- Upper blade that folds a terminal's open barrel round the bare conductor.
- Datum: crimp centre x = 0, anvil top z = 0 at the bottom of the stroke.
- Terminal: brass 0.25 mm thick, barrel 2.4 mm high and 2.4 mm across its open top. Finished crimp 1.6 mm wide, 1.2 mm high in mid setting, with a bell-mouth towards the wire at the front.
- Anvil: nose 1.54 mm wide, its top a shallow V 0.15 mm deep, rounded at 1 mm in the bottom; flat shoulders at z = −6.2, x = 2.95 to 7 on both sides.
- Ram pocket: 19.03 mm wide, with 3 mm of depth for this blade.
- Thrust block: pushes from above at z = 42.9, and moves 0.25 mm up and 0.4 mm down as the height is set.
- Through the blade pass a sleeve of 8 mm at z = 29, from which it hangs, and a fixed 4 mm pin at z = 19.
- Load: 5 kN, 3,600 times an hour. A 15 kN stall may spoil it, but on empty anvils the forming faces must not meet.
- Replaced from the front, in the press; 1,000 a year with new tools.

The barrel's ears must be gathered, turned in and pressed, all by one profile. The legs open to 6.2 mm at their tips, 1.9 mm wider than the barrel on each side, and narrow to a 1.6 mm twin arch. A cusp 0.23 mm deep between the arches sends the two ears down into the strands. At the front the arches flare at 30° over 0.7 mm, which forms the bell-mouth.

The legs reach 5.5 mm below the anvil's top. With empty anvils they take the load on its shoulders after 0.7 mm of overtravel in mid setting, before the forming faces meet, at 15,000 / (2 × 2.4 × 2.97) = 1,050 MPa.

That pressure and the rubbing brass call for hardened D2. The profile is wire-eroded after hardening, and the flare is one more cut with the wire tilted.

The blade is 19 mm wide, with 0.03 mm of play in the pocket. Its sleeve slot is 9.4 mm high and gives 0.7 mm of float each way. It runs into the pin's slot, so the wire needs one starting hole for both.

The model, in FreeCAD:

```python
"""Conductor crimper; z = 0 is the sleeve's axis, 29 mm above the brief's datum, and y runs to the back."""

import math
import FreeCAD as App
import Part
from FreeCAD import Vector

CLEAR = {3: 3.4, 4: 4.5, 5: 5.5, 6: 6.6}
FINE = 0.03
RAISED = 16
STRIP_Z = 28.5  # top of track and anvils
RAM_Z = 73.5
BLADE_W = 19
POCKET_R = 2.5
CONDUCTOR_Y = (4, 7)
STACK = CONDUCTOR_Y[1]
SLEEVE_D = 8
KEY_PIN_D = 4
KEY_PIN_Z = -10
BELL_L, BELL_ANGLE = 0.7, 30  # flare at the conductor crimper's wire entry
CRADLE = 0.15  # hollow of the anvils
CAM_D = 12
HIGHEST_FLAT = 5.8  # from the dial's axis

BLADE_Y = (CONDUCTOR_Y[0] + FINE, STACK)  # faces of the crimper
WIDTH, HEIGHT = 1.6, 1.2  # of the crimp
DIAL_Z = 39.5
CLICKS, STEP = 10, 0.05


def flat(click):
    return HIGHEST_FLAT - (CLICKS // 2 - 1 - click) % CLICKS * STEP


DROP = CAM_D / 2 - flat(0) + 0.3  # of the crimper, until it hangs on the sleeve, clear of the cam's corners
ANVIL_Z = STRIP_Z + RAISED - RAM_Z  # top of the anvils at bottom dead centre
LEG_L, LEG_X = 5.5, (3.1, 5.5)
THRUST_H = 20
THRUST_Z = DIAL_Z - flat(0) - THRUST_H
KEY_PIN_SLOT = (KEY_PIN_Z / 2, 17, CLEAR[KEY_PIN_D])
CROWN = ANVIL_Z - CRADLE + HEIGHT


def outline(points, y):
    """A polygon (x, z) at y; the third number of a corner is its radius."""
    corners = [Vector(p[0], y, p[1]) for p in points]
    ends, arcs = [], []
    for i, corner in enumerate(corners):
        if len(points[i]) < 3:
            ends.append((corner, corner))
            arcs.append(None)
            continue
        radius = points[i][2]
        a = (corners[i - 1] - corner).normalize()
        b = (corners[(i + 1) % len(corners)] - corner).normalize()
        half = a.getAngle(b) / 2
        start = corner + a * (radius / math.tan(half))
        end = corner + b * (radius / math.tan(half))
        middle = corner + (a + b).normalize() * (radius / math.sin(half) - radius)
        ends.append((start, end))
        arcs.append(Part.Arc(start, middle, end).toShape())
    edges = []
    for i, arc in enumerate(arcs):
        edges.append(Part.LineSegment(ends[i - 1][1], ends[i][0]).toShape())
        if arc:
            edges.append(arc)
    return Part.Face(Part.Wire(edges))


def plate(points, y0, y1):
    return outline(points, y0).extrude(Vector(0, y1 - y0, 0))


def mirrored(half):
    return half + [(-p[0], *p[1:]) for p in reversed(half) if p[0]]


def upright_slot(z, length, width, y0, y1):
    r = width / 2
    low, high = z - length / 2 + r, z + length / 2 - r
    wire = Part.Wire([
        Part.LineSegment(Vector(r, y0, low), Vector(r, y0, high)).toShape(),
        Part.Arc(Vector(r, y0, high), Vector(0, y0, high + r), Vector(-r, y0, high)).toShape(),
        Part.LineSegment(Vector(-r, y0, high), Vector(-r, y0, low)).toShape(),
        Part.Arc(Vector(-r, y0, low), Vector(0, y0, low - r), Vector(r, y0, low)).toShape(),
    ])
    return Part.Face(wire).extrude(Vector(0, y1 - y0, 0))


def arch(z):
    """Cusp and right arch of a crimper, with its crown at z."""
    return [(0, z - WIDTH / 7), (WIDTH / 12, z, WIDTH / 4), (WIDTH / 2, z, WIDTH / 4)]


def crimper_outline():
    top, tip = THRUST_Z, ANVIL_Z - LEG_L
    return mirrored([*arch(CROWN), (WIDTH / 2, ANVIL_Z - 1.5, 8), (LEG_X[0], tip), (LEG_X[1], tip), (LEG_X[1], -22, 4),
                     (BLADE_W / 2, -19.3), (BLADE_W / 2, top - POCKET_R), (BLADE_W / 2 - POCKET_R, top)])


def bell_mouth():
    """The arches' outline, cut once more along a slant."""
    points = mirrored([*arch(0), (WIDTH / 2, -1, 0.2)])
    place = App.Placement(Vector(0, BLADE_Y[0] + BELL_L, CROWN), App.Rotation(Vector(1, 0, 0), -BELL_ANGLE))
    return plate(points, -2 * BELL_L, 2 * BELL_L).transformed(place.toMatrix())


blade = plate(crimper_outline(), *BLADE_Y)
for slot in [(0, SLEEVE_D + 2 * DROP, SLEEVE_D + 0.5), KEY_PIN_SLOT]:
    blade = blade.cut(upright_slot(*slot, *BLADE_Y))
blade = blade.cut(bell_mouth()).removeSplitter()

result = blade
Part.show(result)
```
